We need the outer shell of a laboratory oven's door, seen and touched by users, which should stay under 70 C with the oven at 450 C. From the lower left front corner, the hinge pins of 5 mm stand 10 mm in and 10 mm back, the oven's frame lies 32 mm back, the opening is 432 mm wide and 364 high at the hinge (370 from 76 mm in), and an insulated inner plate, 428 mm wide, sits 9 mm back from height 13 to 353; the latch's finger piece (x 372 to 404) and bolt (414 to 422), both 10 to 18 mm back, pass through the bottom. Room air comes up through five slots of 34 x 10 mm in the floor under the shell, centred 17 mm back and 139 to 295 mm in, at a pitch of 39. At the top a 3 mm plate under the shell bears on the hinge pin and on a stop pin 14 mm from it while the door turns 100 degrees. Volume: 1,000 a year.

A flat painted face with deep edges is a folded tray, so I cut it from 1 mm DC01 and bend four flanges. It measures 430 x 362 mm, and three flanges are 29 mm deep, which leaves 3 mm to the oven's frame.

The left flange is only 25 mm deep, because it swings inward as the door opens. Its corner then passes 18 mm from the pin, and the frame is 22 away. At 29 mm depth only half a millimetre would remain. The top and bottom flanges are that deep but start 2.5 mm further in, so their rear corners pass 20.4 mm from the pin and clear the frame by 1.6 mm.

To keep the face cool, five slots of 34 x 10 mm in the bottom and five in the top let room air rise through the gap before the inner plate. They line up with the floor's slots, which lie behind the plate's plane, so the air passes under the plate's lower edge and over its upper one, where 12 and 8 mm are free.

The lower pin turns in a 5.2 mm hole. The upper hole is 5.8, so that the thicker plate beneath does the bearing, and the curved slot for the stop pin is wide for the same reason. Two openings in the bottom pass finger piece and bolt. There is also a short slit at the upper hinge corner. Paint goes on after the inner parts are welded in.

The part in CadQuery (millimetres):

```python
"""Door skin. Its lower left front corner lies at x = 0, y = 0, z = 31; y runs to the back and z up."""

import math
import cadquery as cq

SHEET = 1
DOOR_X, DOOR_Z, DOOR_DEPTH, DOOR_OPEN = (0, 430), (31, 393), 29, 100
DOOR_PIN = (10, 10)
DOOR_STOP_R = 14
DOOR_STOP_AT = -5
HINGE_SLIT = 20
DOOR_PLATE_Y = 10
DOOR_VENT, DOOR_VENTS = (34, 10), [(139 + 39 * k, 17) for k in range(5)]  # room air rises between skin and plate
BOLT_X = (414, 422)
FINGER_X = (372, 404)
LATCH_T = 8

BEND = 2.5 * SHEET  # the flat sheet ends this far from a folded edge
FLAT_X = (DOOR_X[0] + BEND, DOOR_X[1] - BEND)
FLAT_Z = (DOOR_Z[0] + BEND, DOOR_Z[1] - BEND)


def block(xs, ys, zs):
    return cq.Workplane("XY", origin=(xs[0], ys[0], zs[0])).box(
        xs[1] - xs[0], ys[1] - ys[0], zs[1] - zs[0], centered=False
    )


def flange(plane, edge, inward, level, length):
    """A bent edge of the sheet, up to the level; inward is the way from the edge to the sheet's middle."""
    t, s = SHEET, math.sqrt(0.5)

    def at(u, v):
        return (edge + inward * u, v)

    return (
        plane.moveTo(*at(BEND, 0))
        .lineTo(*at(2 * t, 0))
        .threePointArc(at(2 * t * (1 - s), 2 * t * (1 - s)), at(0, 2 * t))
        .lineTo(*at(0, level))
        .lineTo(*at(t, level))
        .lineTo(*at(t, 2 * t))
        .threePointArc(at(t * (2 - s), t * (2 - s)), at(2 * t, t))
        .lineTo(*at(BEND, t))
        .close()
        .extrude(length)
    )


def stop_slot(top, t, width):
    """The stop pin runs in this slot"""
    start, end = DOOR_STOP_AT, DOOR_STOP_AT + DOOR_OPEN
    inner, outer = DOOR_STOP_R - width / 2, DOOR_STOP_R + width / 2

    def polar(r, angle, ahead=0):
        a = math.radians(angle)
        return (r * math.cos(a) - ahead * math.sin(a), r * math.sin(a) + ahead * math.cos(a))

    return (
        cq.Workplane("XY", origin=(*DOOR_PIN, top))
        .moveTo(*polar(outer, start))
        .threePointArc(polar(outer, (start + end) / 2), polar(outer, end))
        .threePointArc(polar(DOOR_STOP_R, end, width / 2), polar(inner, end))
        .threePointArc(polar(inner, (start + end) / 2), polar(inner, start))
        .threePointArc(polar(DOOR_STOP_R, start, -width / 2), polar(outer, start))
        .close()
        .extrude(-t)
    )


# the sheet and its four flanges
skin = block(FLAT_X, (0, SHEET), FLAT_Z)
for edge, inward, level in ((DOOR_X[0], 1, DOOR_DEPTH - 4), (DOOR_X[1], -1, DOOR_DEPTH)):
    side = cq.Workplane("XY", origin=(0, 0, FLAT_Z[0]))
    skin = skin.union(flange(side, edge, inward, level, FLAT_Z[1] - FLAT_Z[0]))
for edge, inward in ((DOOR_Z[0], 1), (DOOR_Z[1], -1)):
    side = cq.Workplane("ZY", origin=(FLAT_X[1], 0, 0))
    skin = skin.union(flange(side, edge, inward, DOOR_DEPTH, FLAT_X[1] - FLAT_X[0]))

skin = skin.cut(cq.Workplane("XY", origin=(*DOOR_PIN, DOOR_Z[0])).circle(5.2 / 2).extrude(SHEET))
# the stop plate under it bears on the pins
skin = skin.cut(cq.Workplane("XY", origin=(*DOOR_PIN, DOOR_Z[1])).circle(5.8 / 2).extrude(-SHEET))
for xs in (FINGER_X, BOLT_X):
    skin = skin.cut(
        block(
            (xs[0] - 1.8, xs[1] + 1.8),
            (DOOR_PLATE_Y - 0.2, DOOR_PLATE_Y + LATCH_T + 0.3),
            (DOOR_Z[0], DOOR_Z[0] + SHEET),
        )
    )
skin = skin.cut(block((2.5, HINGE_SLIT), (0, 2.5), (DOOR_Z[1] - 2.5, DOOR_Z[1])))
skin = skin.cut(stop_slot(DOOR_Z[1], SHEET, 5.8))

vents = cq.Sketch().push(DOOR_VENTS).rect(*DOOR_VENT).reset().vertices().fillet(3)
skin = skin.cut(
    cq.Workplane("XY", origin=(0, 0, DOOR_Z[0])).placeSketch(vents).extrude(DOOR_Z[1] - DOOR_Z[0])
)

result = skin
```
